Two gripper arms of a bag-handling head swing side by side on one pin. Design the pin.

Neighbours, measured from the front face of the gap in which the arms hang:
- The gap is 90 mm long. In front of it a cap has a blind hole 10 mm deep; behind it a block has one 15 mm deep. Both are 16 mm in diameter.
- Each arm has a bronze sleeve of 16 mm bore. The two sleeves fill the gap.
- The front arm loads the pin with up to 1,700 N at 20 mm, the rear arm with 300 N at 70 mm.

The arms swing up to 30° a few times a minute, in abrasive dust. The pin has to come out with the cap, without special tools. Yearly quantity: 40.

The two blind holes already trap a plain pin, so it needs no head, groove or thread. The holes and gap make 115 mm. A length of 114.6 mm leaves 0.2 mm at each end, so the cap always seats on its block and not on the pin.

Taken as a beam between the middles of its seats, the pin sees about 34 N m. With 402 mm³ this is 85 MPa.

Dust between pin and bronze would score a soft surface, so I use hardened shafting. It is bought as bar, cut, faced and given 1 mm chamfers that guide it into the sleeves. It is ground to 15.96 mm, which gives 0.04 mm of running clearance in the 16 mm bores and lets it slide out by hand.

CAD program (build123d, mm):

```python
"""Pivot pin."""

from functools import cache
from build123d import *

RUNNING = 0.04
END_PLAY = 0.2
LEAD_IN = 0.5
PIVOT_SLOT = (80, 90)
PIN_D = 16
PIN_IN_CAP = 10
PIN_IN_BLOCK = 15


def outline(corners, radius=0):
    with BuildSketch() as sketch:
        with BuildLine():
            Polyline(*corners, close=True)
        make_face()
        if radius:
            fillet(sketch.vertices(), radius)
    return sketch.sketch


def turned(points):
    """Half section of a round piece from (diameter, z) points."""
    return Plane.XZ * outline([(d / 2, z) for d, z in points])


def ring(bore, outside, start, end, edge=LEAD_IN):
    """Half section of a bush or pin with broken outer edges."""
    return turned([(bore, start), (outside - 2 * edge, start), (outside, start + edge), (outside, end - edge), (outside - 2 * edge, end), (bore, end)])


@cache
def make_pivot_pin():
    with BuildPart() as pin:
        revolve(ring(0, PIN_D - RUNNING, END_PLAY - PIN_IN_CAP, PIVOT_SLOT[1] + PIN_IN_BLOCK - END_PLAY, 1))
    return pin.part


result = make_pivot_pin()
```
